- Supports the far ends of a cycloidal gear's drive pins, and carries two bearings. z = 0 is the front face of the joint's mounting flange; the rear is minus.
- Four spacer sleeves end at z = −14.27 on a 36 mm circle at 0, 90, 180, 270°. An M2.5 screw comes through each, its tip at z = −19.1.
- Eight 3.5 mm pins on that circle, at the other 30° steps, end at z = −16.77 and must not creep rearward.
- Main bearing: 45 mm bore, rear face z = −20.4, then a 0.3 mm shim.
- Shaft bearing: 24 × 5 mm, z = −15.17 to −20.17, fitted from the front.
- A 23.5 mm roller cage swings 0.7 mm, back to z = −15.02.
- Rotor turns behind z = −22.1; its 20.6 mm boss reaches z = −21.
- Up to 790 N sideways per pin; 650 N axially in all.
- 1,000 a year.

The carrier has to keep pins and bearings concentric in about 7 mm of depth. It is turned from 42CrMo4 with both bearing seats cut in one chucking. The pin holes are then cut true to those seats, and the part is blackened.

Its middle is a plate 3 mm thick, threaded M2.5 for the tie screws. Behind it a pocket from 27 to 42 mm removes weight and gives the screw tips room. That leaves 1.5 mm walls at both bearings.

The pin holes are 3.53 mm, so the pins slide in at assembly. They are 2.5 mm deep and step down to 3.3 mm, so a pin cannot creep out. Between the chamfers 1.9 mm bears, so at 790 N the pressure is 790 / (3.5 × 1.9) = 119 MPa.

A 48 mm lip, 0.9 mm thick, draws the main bearing forward through the shim. An inner lip with a 22 mm bore backs the shaft bearing and clears the rotor's boss by 0.7 mm.

The model, in OpenSCAD:

```openscad
// Rear carrier.

$fn = 192;
eps = 0.01;

EDGE = 0.2;
LEAD_IN = 0.3;
BEARING_PRESS = 0.01;
MAIN_BEARING = [45, 55, 6, 47.8, 52.2, 2.8, 32];  // 6709-2RS, on j6 seats in H6 bores
REAR_BEARING = [15, 24, 5, 17.7, 21.4, 2.4, 14];  // 6802-2RS
MAIN_ID = MAIN_BEARING[0];
MAIN_W = MAIN_BEARING[2];
REAR_OD = REAR_BEARING[1];
REAR_W = REAR_BEARING[2];
RING_PIN_L = 8;
PIN_FLOAT = 0.2;
DISC_T = 4;
DISC_FLOAT = 0.1;
WASHER_T = 0.38;
CAGE_ROOM_D = 27;
CAGE_ROOM_L = 0.9;
CARRIER_PCD = 36;
TIES = 4;
OUT_PIN_D = 3.5;
OUT_PIN_PILOT = 3.3;
CARRIER_PLAY = 0.03;
OUT_PIN_ANGLES = [for (a = [0:30:330]) if (a % 90 != 0) a];
MAIN_FRONT_Z = 0.5;  // of the outer ring
LAND_FRONT_Z = MAIN_FRONT_Z - MAIN_W - WASHER_T;
LAND_REAR_Z = LAND_FRONT_Z - RING_PIN_L - PIN_FLOAT;
MAIN_REAR_Z = LAND_REAR_Z - WASHER_T - MAIN_W;
GEAR_MID_Z = (LAND_FRONT_Z + LAND_REAR_Z) / 2;
GEAR_FRONT_Z = GEAR_MID_Z + WASHER_T / 2 + DISC_T + DISC_FLOAT;
GEAR_REAR_Z = 2 * GEAR_MID_Z - GEAR_FRONT_Z;
REAR_FRONT_Z = GEAR_REAR_Z - CAGE_ROOM_L;  // the faces of the rear shaft bearing
REAR_BACK_Z = REAR_FRONT_Z - REAR_W;
PRELOAD = 0.06;  // each inner ring stands so far in from its outer ring
SHIM_T = 0.3;  // ground from 0.2 to 0.6 in steps of 0.01; picked by gauging the rear inner ring against the sleeves' ends
CARRIER_SHOULDER_Z = MAIN_REAR_Z + PRELOAD - SHIM_T;
OUTPUT_D = 48;
CARRIER_T = 3;
CARRIER_LIP_T = 0.9;
CARRIER_BORE = 22;
CARRIER_POCKET_ID = 27;
CARRIER_POCKET_OD = 42;
CARRIER_BACK_Z = CARRIER_SHOULDER_Z - CARRIER_LIP_T;
CARRIER_HOLE_L = 2.5;  // these holes end in a step, so that the output pins cannot walk

// [diameter, z, chamfer]
CARRIER_SECTION = [
    [CAGE_ROOM_D, GEAR_REAR_Z, EDGE],
    [MAIN_ID, GEAR_REAR_Z, LEAD_IN],
    [MAIN_ID, CARRIER_SHOULDER_Z],
    [OUTPUT_D, CARRIER_SHOULDER_Z],
    [OUTPUT_D, CARRIER_BACK_Z, EDGE],
    [CARRIER_BORE, CARRIER_BACK_Z, EDGE],
    [CARRIER_BORE, REAR_BACK_Z],
    [REAR_OD - BEARING_PRESS, REAR_BACK_Z],
    [REAR_OD - BEARING_PRESS, REAR_FRONT_Z, LEAD_IN],
    [CAGE_ROOM_D, REAR_FRONT_Z]
];

function spaced(count, start = 0) = [for (k = [0:count - 1]) start + 360 * k / count];

// Places on a pitch circle, each turned with its angle.
module circle_of(pcd, angles, z = 0) {
    for (a = angles)
        rotate([0, 0, a]) translate([pcd / 2, 0, z]) children();
}

function toward(from, to, distance) = from + (to - from) / norm(to - from) * distance;

// The [radius, z] corners of a half section, with its chamfers cut.
function outline(section) =
    let (corners = [for (c = section) [c[0] / 2, c[1]]], n = len(corners))
    [for (k = [0:n - 1])
        each len(section[k]) == 3
            ? [for (other = [corners[(k + n - 1) % n], corners[(k + 1) % n]])
                  toward(corners[k], other, section[k][2])]
            : [corners[k]]];

module pocket() {
    translate([0, 0, CARRIER_BACK_Z - eps])
        linear_extrude(GEAR_REAR_Z - CARRIER_T - CARRIER_BACK_Z + eps)
            difference() {
                circle(d = CARRIER_POCKET_OD);
                circle(d = CARRIER_POCKET_ID);
            }
}

module through_hole(d) {
    translate([0, 0, -CARRIER_T - eps])
        cylinder(d = d, h = CARRIER_T + 2 * eps);
}

module out_pin_hole() {
    sink_r = OUT_PIN_D / 2 + LEAD_IN;
    translate([0, 0, -CARRIER_HOLE_L])
        cylinder(d = OUT_PIN_D + CARRIER_PLAY, h = CARRIER_HOLE_L + eps);
    translate([0, 0, -sink_r])
        cylinder(r1 = 0, r2 = sink_r + eps, h = sink_r + eps);
    through_hole(OUT_PIN_PILOT);
}

module carrier() {
    difference() {
        rotate_extrude() polygon(outline(CARRIER_SECTION));
        pocket();
        circle_of(CARRIER_PCD, OUT_PIN_ANGLES, GEAR_REAR_Z) out_pin_hole();
        circle_of(CARRIER_PCD, spaced(TIES), GEAR_REAR_Z) through_hole(2.5);
    }
}

carrier();
```
